Please close the front end of a carbon tube that points into the airflow on a slow glider. There are two such tubes on the aircraft, so two pieces a year.

Datum: the tube's end face, on its axis. The tube is 20 mm outside and 18 mm inside, and its bore is free for 80 mm behind the face. Nothing stands ahead of it. The closure should carry the tube's outline on smoothly and keep grass and dust out of the bore, as a cable connector sits behind its far end.

Air pressure at 30 m/s pushes on it with under 0.2 N, so knocks in handling are the real load. It sees sun, 0 to 35 °C and dry weather. It stays in place for the aircraft's life.

Almost no load acts here, so shape and fit decide. For two round pieces, turning from rod needs no tool and gives a closer fit in the bore than printing would. I use clear acrylic, which stands sunlight and polishes to a smooth surface.

Outside, the cap starts at the tube's 20 mm diameter with a 3 mm straight band, so a small error in length doesn't leave a step. It then curves in over a total of 34 mm to a nose of 3 mm radius, blunt enough not to chip or stab.

Behind the face a spigot, 17.9 mm across and 10 mm long, enters the 18 mm bore. That leaves 0.05 mm a side for a thin film of glue and holds the cap in line. A 0.5 mm chamfer on the spigot's end helps it in.

The model, in build123d:

```python
"""Boom cap."""

from math import cos, radians, sin
from build123d import *

BOOM_D = 20
BOOM_CAP_L, BOOM_CAP_BAND, BOOM_CAP_TIP, BOOM_CAP_PLUG, BOOM_CAP_PLUG_D = 34, 3, 3, 10, 17.9
TOP = (Align.CENTER, Align.CENTER, Align.MAX)


def bullet(diameter, band, length, tip):
    """Half section of an ogive with a round tip, standing on z = 0."""
    lean = radians(30)
    shoulder = (tip * cos(lean), length - tip + tip * sin(lean))
    with BuildSketch() as sketch:
        with BuildLine():
            Polyline((0, length), (0, 0), (diameter / 2, 0), (diameter / 2, band))
            TangentArc((diameter / 2, band), shoulder, tangent=(0, 1))
            RadiusArc(shoulder, (0, length), -tip)
        make_face()
    return sketch.sketch


with BuildPart() as part:
    revolve(Plane.XZ * bullet(BOOM_D, BOOM_CAP_BAND, BOOM_CAP_L, BOOM_CAP_TIP), Axis.Z)
    Cylinder(BOOM_CAP_PLUG_D / 2, BOOM_CAP_PLUG, align=TOP)
    chamfer(part.edges().sort_by(Axis.Z)[0], 0.5)

result = part.part
```
